A shaft seal on a robot's drive wheel wears out quickly if grit reaches its lip. This part turns with the shaft and shields the seal.

Datum: the fixed housing's end face; distances toward the wheel, mm.

- Housing end: 76 outside, chamfered by 2 to 72 at the end face; bore 68, opening evenly to 69 over the last 1.2. The seal's outer face lies at −2.
- Shaft: 55 diameter up to 12, then a cone down to 53.4 at 14.
- The wheel's flat face closes the space at 14.
- The wheel comes off for service, and the part must then slide off toward it.
- 100 rpm at most. Mud, sand, water, grease; warm and cold.
- It must not rub on the housing, and must stay in place if its grip on the shaft loosens.
- Forty a year.

Grit has to be led round corners, so the ring forms a narrow, greased gap with the housing. It is turned from acetal, which takes up little water and spares the housing if the two ever touch.

A 66.4 mm neck reaches 1.2 mm into the bore, as deep as its mouth widens. The play all round therefore grows from 0.9 mm near the neck's tip to 1.3 mm at the housing's end face. The ring keeps 0.8 mm from the seal and from the housing's end face. Its 76 mm outside continues the housing's, whose chamfer leaves a groove between them.

The bore is 54.9 mm, a press of 0.1 mm on the shaft. That is a stretch of only 0.2%, and plastic relaxes with time. So the press does not have to hold the ring alone: at the wheel's end the bore narrows to 53.4 mm, matching the cone. This lip is caught between cone and wheel. With the wheel off, the ring pulls straight out.

The part in CadQuery (millimetres):

```python
"""Dirt ring. z runs toward the wheel; the housing's end face is at z = 79."""

import cadquery as cq

TRACK_Y = 277
SPROCKET_T = 18
HULL_W = 350
OUT_Y = HULL_W / 2
HOUSING_STEPS = [(160, 9), (116, 19), (110, 31), (102, 43), (94, 55), (84, 67), (76, 79)]
HOUSING_L = HOUSING_STEPS[-1][1]
SEAL = (55, 68, 8)
SEAL_Z = 69
LABYRINTH, DIRT_RING_PRESS = 0.8, 0.1  # the greased gap between the housing's nose and the dirt ring
LAND_CONE, LAND_CONE_L = 1.6, 2  # the seal's land ends in a cone, this much thinner and this long: it leads the seal on and seats the dirt ring
WHEEL_SEAT = TRACK_Y - SPROCKET_T / 2 - OUT_Y


def dirt_ring_profile():
    """It turns with the wheel, reaches into the housing's nose and keeps grit off the seal. Its lip is caught between the shaft's cone and the sprocket."""
    bore, neck, outside = SEAL[0] - DIRT_RING_PRESS, SEAL[1] - 2 * LABYRINTH, HOUSING_STEPS[-1][0]
    tip, face = SEAL_Z + SEAL[2] + LABYRINTH, HOUSING_L + LABYRINTH
    lip, lip_root = SEAL[0] - LAND_CONE, WHEEL_SEAT - LAND_CONE_L * (1 - DIRT_RING_PRESS / LAND_CONE)
    return [(bore + 1, tip), (neck - 0.6, tip), (neck, tip + 0.3), (neck, face), (outside, face), (outside, WHEEL_SEAT - 1), (outside - 2, WHEEL_SEAT), (lip, WHEEL_SEAT),
            (bore, lip_root), (bore, tip + 0.5)]


profile = dirt_ring_profile()

result = (
    cq.Workplane("XZ")
    .polyline([(d / 2, z) for d, z in profile])
    .close()
    .revolve(360, (0, 0, 0), (0, 1, 0))
)
```
